This piece carries a small servo motor on its machine and holds the front shaft bearing. Datum: shaft axis and mounting face, z = 0, shaft end toward +z, y up.

- Machine: 55 mm square, collar 40 j6 x 2 mm, four 5.5 mm holes on a 63 mm circle at 45 degrees.
- Bearing: 28 mm outside, z -11 to -19, free to slide; 428 N radial.
- A 68 N spring in front of it, 2 mm high as fitted, bears through a 0.5 mm shim on a 1.2 mm thick, 28 mm bore ring, rear face z -8.5.
- Shaft seal: 28 x 7 mm, front at z = 0.
- Housing: seam z -8.5, bore 49 H7, sealed by an O-ring 46 x 1.5.
- Four M3 screws at (±14.6, ±23.5), heads 5.5 x 3 mm, below the face.
- M4 earth stud from above at z -4.25, 6.8 mm deep.
- The winding begins at z -23.5.
- Dust-tight and proof against water jets (IP65); 10,000 a year.

Collar and bearing must share one axis, and the back needs pockets that would be slow to mill 10,000 times a year. So it is die-cast in A380, and collar, face and bearing seat are turned in one clamping.

The plate is 8.5 mm thick. Behind it a hub with a 3 mm wall carries the bearing. It ends at z -20.5, 3 mm short of the winding. The 428 N spread over 28 x 8 mm is only 1.9 MPa. The seat is a plain bore, so the bearing can slide, with a 29.4 mm groove for the ring that backs the spring.

A 5.5 mm spigot enters the housing. Its 46.6 mm groove leaves the O-ring 1.2 mm, a 20% squeeze.

A ring-shaped pocket lightens the back, crossed by four ribs. The top one is 6 mm wide, because the earth thread runs through it. Small cores hollow the heavy corners. Counterbores 3.3 mm deep sink the screw heads.

The model, in CadQuery:

```python
"""Flange."""

import math
import cadquery as cq

FRAME = 55
AXIS_H = FRAME / 2
PLATE_T = 8.5
COLLAR_D, COLLAR_H = 40, 2
MOUNT_CIRCLE, MOUNT_D = 63, 5.5
CORNER_R = 3.5
RECESS_D, RECESS_Z = 34, 0.5
LEAD_IN = 0.4
STOCK = 0.5  # left on die castings for machining
PITCH = {3: 0.5, 4: 0.7}
DRILL_POINT = 140
CLEAR_D = 3.4
TIE_AT = (14.6, 23.5)
TIE_SINK_D, TIE_SINK = 5.8, 3.3
BORE_D = 49
SPIGOT_D, SPIGOT_L = BORE_D - 0.03, 5.5
RING_GROOVE_D, RING_GROOVE_W, RING_GROOVE_AT = 46.6, 2, 1.75
FRONT_BEARING = (12, 28, 8)
BORE_CLIP = (28, 29.4, 1.2)
CLIP_PLAY = 0.1
WAVE_H = 2
SHIM_T = 0.5  # each shim ring is picked from 0.2 to 0.8, in steps of 0.05, to suit the measured parts
FLANGE_HUB_D, FLANGE_HUB_L = 34, 20.5
POCKET_D, POCKET_FLOOR = 43, 4
FLANGE_RIB_W, STUD_RIB_W, FLANGE_RIB_Z = 2.5, 6, 7.5
RELIEF_D, RELIEF_R, RELIEF_ANGLE, RELIEF_DEPTH = 3, 27.2, 33, 6.5
STUD_Z = -PLATE_T / 2
STUD_FLAT, STUD_FLAT_W = 0.3, 10
X_FRONT_BEARING = -19  # its rear face
X_CLIP = X_FRONT_BEARING + FRONT_BEARING[2]
X_BORE_CLIP = X_CLIP + WAVE_H + SHIM_T


def polar(r, angle):
    return r * math.cos(math.radians(angle)), r * math.sin(math.radians(angle))


def slope(angle):
    return math.tan(math.radians(angle))


def corners(u, v):
    return [(u, v), (-u, v), (-u, -v), (u, -v)]


TIES = corners(*TIE_AT)
MOUNTS = corners(*polar(MOUNT_CIRCLE / 2, 45))
STUD_HOLE = (4, 8, 9.4)


def half_section(points):
    """The half section of a round piece, from (radius, z) corners."""
    return cq.Workplane("XZ").polyline(points).close()


def tube_section(bore, outside, z0, z1):
    return half_section([(bore / 2, z0), (outside / 2, z0), (outside / 2, z1), (bore / 2, z1)])


def tapped(d, depth, drilled):
    """A blind tapped hole from z = 0 down, with its drill point."""
    core = (d - PITCH[d]) / 2
    return half_section([(0, 0), (d / 2, 0), (d / 2, -depth), (core, -depth), (core, -drilled), (0, -drilled - core / slope(DRILL_POINT / 2))]).revolve()


def top_plane(z=0, offset=0):
    """The top of the motor; x runs across it and y toward the rear."""
    return cq.Plane(origin=(0, AXIS_H + offset, z), xDir=(1, 0, 0), normal=(0, 1, 0))


FLANGE_FRONT = [(FRAME * 0.72, 0), (COLLAR_D / 2, 0), (COLLAR_D / 2, COLLAR_H - LEAD_IN), (COLLAR_D / 2 - LEAD_IN, COLLAR_H), (RECESS_D / 2 + 0.6, COLLAR_H)]
FLANGE_BORE = [(RECESS_D / 2, COLLAR_H - 0.6), (RECESS_D / 2, RECESS_Z), (FRONT_BEARING[1] / 2 + 0.3, RECESS_Z),
               (FRONT_BEARING[1] / 2, RECESS_Z - 0.8), (FRONT_BEARING[1] / 2, -FLANGE_HUB_L - 1)]
BORE_GROOVE = (BORE_CLIP[1], X_BORE_CLIP - CLIP_PLAY, X_BORE_CLIP + BORE_CLIP[2])


def spigot_outline(shoulder, way):
    """Shoulder and spigot of an end piece, with the lead-in at its tip."""
    tip = shoulder + way * SPIGOT_L
    return [(FRAME * 0.72, shoulder), (SPIGOT_D / 2, shoulder), (SPIGOT_D / 2, tip - way * 0.6), (SPIGOT_D / 2 - 0.6, tip)]


def ring_groove(shoulder, way):
    return sorted(shoulder + way * z for z in (RING_GROOVE_AT, RING_GROOVE_AT + RING_GROOVE_W))


def flange_casting():
    back, tip, top = -PLATE_T - STOCK, -PLATE_T - SPIGOT_L - STOCK, COLLAR_H + STOCK
    seat, hub = FRONT_BEARING[1] / 2, FLANGE_HUB_D / 2
    plate = (
        cq.Workplane("XY", origin=(0, 0, back))
        .placeSketch(cq.Sketch().rect(FRAME, FRAME).vertices().fillet(CORNER_R))
        .extrude(PLATE_T + 2 * STOCK, taper=1.5)
    )
    # collar, spigot and bearing hub
    body = half_section([(0, top), (COLLAR_D / 2 + 0.4, top), (COLLAR_D / 2 + 0.6, STOCK), (COLLAR_D / 2 + 0.6, back), (SPIGOT_D / 2 + 0.6, back),
                         (SPIGOT_D / 2 + 0.4, tip), (hub + 0.2, tip), (hub, -FLANGE_HUB_L), (0, -FLANGE_HUB_L)]).revolve()
    pocket_section = (
        cq.Sketch()
        .polygon([(hub + 0.2, tip), (POCKET_D / 2, tip), (POCKET_D / 2 - 0.55, -POCKET_FLOOR), (hub + 0.75, -POCKET_FLOOR), (hub + 0.2, tip)])
        .vertices(">Y")
        .fillet(1)
    )
    pocket = cq.Workplane("XZ").placeSketch(pocket_section).revolve(360, (0, 0, 0), (0, 1, 0))
    ribs = (
        cq.Workplane("XY", origin=(0, 0, -FLANGE_RIB_Z))
        .polarArray(POCKET_D / 2 - 2, 180, 180, 3)
        .rect(10, FLANGE_RIB_W)
        .moveTo(0, POCKET_D / 2 - 2)
        .rect(STUD_RIB_W, 10)
        .extrude(FLANGE_RIB_Z, taper=-3)
    )
    # cored bearing seat, mounting holes and screw sinks
    bearing_seat = half_section([(0, top), (RECESS_D / 2 - 0.3, top), (RECESS_D / 2 - 0.5, RECESS_Z + STOCK), (seat - 0.2, RECESS_Z + STOCK),
                                 (seat - 0.8, -FLANGE_HUB_L), (0, -FLANGE_HUB_L)]).revolve()
    front = cq.Workplane("XY", origin=(0, 0, STOCK))
    mounts = front.pushPoints(MOUNTS).circle(MOUNT_D / 2 - 0.25).extrude(back - STOCK, combine=False, taper=3)
    sinks = front.pushPoints(TIES).circle(TIE_SINK_D / 2 - 0.3).extrude(-TIE_SINK, combine=False, taper=5)
    # the heavy corners are cored out from behind, where the housing covers them
    reliefs = (
        cq.Workplane("XY", origin=(0, 0, back))
        .pushPoints(corners(*polar(RELIEF_R, RELIEF_ANGLE)))
        .circle(RELIEF_D / 2)
        .extrude(RELIEF_DEPTH, taper=4)
    )
    return plate.union(body).cut(pocket.cut(ribs)).cut(bearing_seat).cut(mounts).cut(sinks).cut(reliefs)


rear = spigot_outline(-PLATE_T, -1)
tip = rear[-1][1]
stud_plane = top_plane(STUD_Z, -STUD_FLAT)

flange = (
    flange_casting()
    .cut(half_section([(FLANGE_FRONT[0][0], 5), *FLANGE_FRONT, *FLANGE_BORE, (0, FLANGE_BORE[-1][1]), (0, 5)]).revolve())
    .cut(half_section([*rear, (POCKET_D / 2 - 1, tip), (POCKET_D / 2 - 1, tip - 2), (rear[0][0], tip - 2)]).revolve())
    .cut(tube_section(RING_GROOVE_D, FRAME, *ring_groove(-PLATE_T, -1)).revolve())
    .cut(tube_section(0, *BORE_GROOVE).revolve())
    .copyWorkplane(cq.Workplane("XY"))
    .pushPoints(MOUNTS)
    .hole(MOUNT_D, PLATE_T + 1)
    .pushPoints(TIES)
    .cboreHole(CLEAR_D, TIE_SINK_D, TIE_SINK, PLATE_T + 1)
    .cut(cq.Workplane(stud_plane).box(STUD_FLAT_W, PLATE_T + 1, 1, centered=(True, True, False)))
    .cut(tapped(*STUD_HOLE).val().moved(cq.Location(stud_plane)))
)

result = flange
```
